Please design a threaded anchor for the base rails of our photo studio. Each rail is a rectangular steel tube, 32 mm wide with 2 mm walls, closed at its ends. A 2.7 m tall corner post stands on it, and the post's foot plate is screwed against the rail's outer face to keep the post upright.

From that face:

- the foot plate is 3 mm thick, with 6.6 mm holes
- M6 × 12 screws enter from outside
- the inner wall ends at 32 mm, and nothing may stand out beyond either face

Expect about 5 kN of clamping force per screw. The studio is taken down and rebuilt when a customer moves, so the thread must survive repeated use. There are three anchors per rail and two rails: 240 a year.

A 2 mm tube wall gives an M6 screw two turns of thread, and a nut inside a closed tube can't be reached. So I put a turned steel sleeve right across the tube and weld it in, flush with both faces. The pull then goes into two walls, and the tube can't be squeezed flat.

It is 12 mm bar, cut 32 mm long, which leaves 3 mm of steel round the thread. The screw is 12 mm long and the foot plate takes 3, so 9 mm engage: one and a half diameters. The thread runs 15 mm deep, and the screw can't bottom.

The 5 mm tapping drill goes through the whole length, so chips can fall out ahead of the tap. S235 welds readily to the rail. Small bevels on both ends help the sleeve into its holes.

CAD program (build123d, mm):

```python
"""Thread sleeve."""

from functools import cache
from build123d import *

PITCH = {2.5: 0.45, 3: 0.5, 4: 0.7, 5: 0.8, 6: 1, 8: 1.25, 10: 1.5, 12: 1.75}  # ISO 261 coarse
BASE_TUBE = (32, 80, 2)
THREAD_SLEEVE_D, THREAD_SLEEVE_TAP = 12, 15  # in the base rails


def rod(d, z0, z1, mode=Mode.ADD):
    with Locations((0, 0, (z0 + z1) / 2)):
        Cylinder(d / 2, abs(z1 - z0), mode=mode)


def revolved(profile):
    """A solid of revolution about z from (radius, z) corners."""
    return Solid.revolve(Face(Wire.make_polygon([(r, 0, z) for r, z in profile])), 360, Axis.Z)


def shaft(steps, start=0, bevel=0.4):
    """A shaft from (diameter, length) steps along z, with a lead-in on each outer corner."""
    profile, z = [(0, start)], start
    for k, (d, length) in enumerate(steps):
        before, after = steps[k - 1][0] if k else 0, steps[k + 1][0] if k + 1 < len(steps) else 0
        r, z0, z = d / 2, z, z + length
        profile += [(r - bevel, z0), (r, z0 + bevel)] if d - before > 2.5 else [(r, z0)]
        profile += [(r, z - bevel), (r - bevel, z)] if d - after > 2.5 else [(r, z)]
    return revolved([*profile, (0, z)])


@cache
def make_thread_sleeve():
    with BuildPart() as sleeve:
        add(shaft([(THREAD_SLEEVE_D, BASE_TUBE[0])], -BASE_TUBE[0]))
        rod(6 - PITCH[6], 0, -BASE_TUBE[0], Mode.SUBTRACT)
        rod(6, 0, -THREAD_SLEEVE_TAP, Mode.SUBTRACT)
    return sleeve.part


result = make_thread_sleeve()
```
